Design the gear case of a drive that swings a welding gun. It closes on a flat base plate. Datum: the swing axis in the plate's face; depth counts forward.

- Gear: 42.4 mm over the teeth, depth 3.5 to 11.5. Pinion: 15.2 mm over the teeth, at (−22.7, −15.0). Both run in grease.
- Swing shaft's front bearing: 12 × 24 × 6, rear face at depth 13, removable by hand.
- Motor: face at depth 21 on the pinion's axis, 16 mm pilot, four M3 threads on a 14 mm radius.
- Stop pin, 4 × 12 mm, at (0, −15.5), reaching back to depth 8.5; 9 N m about the swing axis.
- M5 × 0.5 sensor at (−4, 16), facing the gear.
- Plate: 4 mm dowels at (−26, 21), (23.5, −16); M4 threads at (−36, 19), (21, 19), (12, −30).
- A cover's M3 post stands at (24, −30).
- Room inside the cover: x −44.8 to 34.8, y −37.3 to 27.3.
- 300 a year.

The case has to hold bearing and motor at the right centres, so the gear room, both seats and the dowel holes are milled in one set-up from a block of 6061-T6, 72 × 62.5 × 21 mm.

The gear room is 13 mm deep. Round the gear its radius is 22.5 mm, 1.3 mm clear of the teeth. Round the small pinion it is 19 mm, because the motor's four countersunk screws go in from this side. The thinnest side wall is 2.3 mm.

An 8 mm front wall remains. It carries the motor's pilot right through, and the bearing in a sliding seat that ends blind with 1.3 mm of metal, so grease stays in. The stop pin is pressed through the same wall: 9 N m / 0.0155 m = 580 N. Between the hole's lead-in and the pin's front end the wall grips 7.1 mm, so that is 20 MPa on 4 × 7.1 mm before bending. The gear pushes at depth 10, 7 mm from the middle of this grip, which raises the peak to 20 × (1 + 6 × 7 / 7.1) = 140 MPa, about half the yield strength of 6061-T6. The sensor's thread goes through it too.

Three M4 screws pass through the full height, heads sunk 2 mm. The dowel holes are a free fit, so the case lifts off by hand.

CAD program (FreeCAD, mm):

```python
"""Weave case. Packed with grease."""

import math
import FreeCAD as App
import Part
from FreeCAD import Vector

Z = Vector(0, 0, 1)
PITCH = {3: 0.5, 4: 0.7, 5: 0.8, 6: 1.0, 8: 1.25, 10: 1.5}
TAP_DRILL = {3: 2.5, 4: 3.3, 5: 4.2, 6: 5.0, 8: 6.8, 10: 8.5}
CLEARANCE = {3: 3.4, 4: 4.5, 5: 5.5, 6: 6.6, 8: 9.0}
CAP_HEAD = {3: 5.5, 4: 7.0, 5: 8.5, 6: 10.0, 8: 13.0}
SUNK_HEAD = 2.24
B6901 = (12, 24, 6, 15.8)
LEAD_IN = 0.4
DRILL_POINT = 140
GRIP = 0.03
H7 = 0.01
PIN_PRESS = 0.02
END_PLAY = 0.3  # along a shaft, for the sum of its pieces' tolerances
DOWEL_TIGHT, DOWEL_FREE = 4 - PIN_PRESS, 4 + GRIP
POST_AT = (24, -30)
SPUR_MODULE = 0.8
SPUR_TEETH = (17, 51)
SPUR_LINE = 90 + 17.5 * 360 / SPUR_TEETH[1]
SPUR_CENTRES = SPUR_MODULE * sum(SPUR_TEETH) / 2
WEAVE_MOTOR_AT = (SPUR_CENTRES * math.cos(math.radians(SPUR_LINE)), SPUR_CENTRES * math.sin(math.radians(SPUR_LINE)))
WCASE_X, WCASE_Y, WCASE_H, WCASE_ROOM, WCASE_ROOM_R = (-44, 28), (-36.5, 26), 21, 13, (22.5, 19)
WCASE_SCREWS, WCASE_GRIP, WCASE_DOWELS = [(-36, 19), (21, 19), (12, -30)], 19, [(-26, 21), (23.5, -16)]
WMOTOR_PILOT = 16
WMOTOR_BOLT_R = 14
STOP_PIN_R = 15.5
HOME_AT = (-4, 16)


def on(point, axis):
    """A place at point whose z runs along axis."""
    return App.Placement(Vector(*point), App.Rotation(Z, axis))


def polar(radius, angle, centre=(0, 0)):
    return (centre[0] + radius * math.cos(math.radians(angle)), centre[1] + radius * math.sin(math.radians(angle)))


def level(spots, z):
    return [(x, y, z) for x, y in spots]


def span(xs, ys, height, radius):
    """A block between two x and two y, with rounded upright edges."""
    block = Part.makeBox(xs[1] - xs[0], ys[1] - ys[0], height, Vector(xs[0], ys[0], 0))
    return block.makeFillet(radius, [e for e in block.Edges if e.BoundBox.ZLength > height / 2])


def hole(part, spots, out, *wall):
    """Cuts holes whose wall runs through (diameter, depth) points."""
    points = [Vector(0, 0, 0)] + [Vector(d / 2, 0, -depth) for d, depth in wall]
    if wall[-1][0]:
        points.append(Vector(0, 0, -wall[-1][1]))
    profile = Part.Face(Part.makePolygon(points + [points[0]]))
    tool = profile.revolve(Vector(0, 0, 0), Z, 360)
    return part.cut([tool.transformed(on(spot, out).toMatrix()) for spot in spots])


def point_of(d):
    return d / 2 / math.tan(math.radians(DRILL_POINT / 2))


def tapped(part, spots, out, d, depth):
    """A blind thread, drilled two pitches deeper."""
    core, end = TAP_DRILL[d], depth + 2 * PITCH[d]
    return hole(part, spots, out, (d, 0), (d, depth), (core, depth), (core, end), (0, end + point_of(core)))


def threaded(part, spots, out, d, depth):
    """A thread right through."""
    return hole(part, spots, out, (d, 0), (d, depth))


def seat(part, spots, out, d, depth, *beyond):
    """A reamed or bored seat with its lead-in."""
    return hole(part, spots, out, (d + 2 * LEAD_IN, 0), (d, LEAD_IN), (d, depth), *beyond)


def dowelled(part, spots, out, d, depth):
    """A blind reamed hole."""
    core = round(d - 0.2, 1)
    return seat(part, spots, out, d, depth, (core, depth), (core, depth + 0.6), (0, depth + 0.6 + point_of(core)))


def counterbored(part, spots, out, d, depth, head_depth):
    return hole(part, spots, out, (CAP_HEAD[d] + 1, 0), (CAP_HEAD[d] + 1, head_depth), (CLEARANCE[d], head_depth), (CLEARANCE[d], depth))


def countersunk(part, spots, out, d, depth):
    return hole(part, spots, out, (SUNK_HEAD * d, 0), (CLEARANCE[d], (SUNK_HEAD * d - CLEARANCE[d]) / 2), (CLEARANCE[d], depth))


WMOTOR_SCREWS = [polar(WMOTOR_BOLT_R, SPUR_LINE + 45 + 90 * k, WEAVE_MOTOR_AT) for k in range(4)]
STOP_PIN_AT = polar(STOP_PIN_R, -90)

p = span(WCASE_X, WCASE_Y, WCASE_H, 4)

# the room: an arc round each gear, joined by their tangents
lean = math.degrees(math.acos((WCASE_ROOM_R[0] - WCASE_ROOM_R[1]) / SPUR_CENTRES))
a = Vector(*polar(WCASE_ROOM_R[0], SPUR_LINE - lean))
b = Vector(*polar(WCASE_ROOM_R[1], SPUR_LINE - lean, WEAVE_MOTOR_AT))
c = Vector(*polar(WCASE_ROOM_R[1], SPUR_LINE + lean, WEAVE_MOTOR_AT))
d = Vector(*polar(WCASE_ROOM_R[0], SPUR_LINE + lean))
room = Part.Wire([
    Part.LineSegment(a, b).toShape(),
    Part.Arc(b, Vector(*polar(WCASE_ROOM_R[1], SPUR_LINE, WEAVE_MOTOR_AT)), c).toShape(),
    Part.LineSegment(c, d).toShape(),
    Part.Arc(d, Vector(*polar(WCASE_ROOM_R[0], SPUR_LINE + 180)), a).toShape(),
])
p = p.cut(Part.Face(room).extrude(Vector(0, 0, WCASE_ROOM)))

p = seat(p, [(0, 0, WCASE_ROOM)], -Z, B6901[1] + H7, B6901[2] + END_PLAY / 2, (20, B6901[2] + END_PLAY / 2), (20, B6901[2] + 0.7))
p = seat(p, [(*WEAVE_MOTOR_AT, WCASE_ROOM)], -Z, WMOTOR_PILOT, WCASE_H - WCASE_ROOM)
p = countersunk(p, level(WMOTOR_SCREWS, WCASE_ROOM), -Z, 3, WCASE_H - WCASE_ROOM)
p = seat(p, [(*STOP_PIN_AT, WCASE_ROOM)], -Z, DOWEL_TIGHT, WCASE_H - WCASE_ROOM)
p = threaded(p, [(*HOME_AT, WCASE_H)], Z, 5, WCASE_H - WCASE_ROOM)  # M5 x 0.5 for the home sensor
p = counterbored(p, level(WCASE_SCREWS, WCASE_H), Z, 4, WCASE_H, WCASE_H - WCASE_GRIP)
p = dowelled(p, level(WCASE_DOWELS, 0), -Z, DOWEL_FREE, 6)
p = tapped(p, [(*POST_AT, WCASE_H)], Z, 3, 8)

result = p
Part.show(result)
```
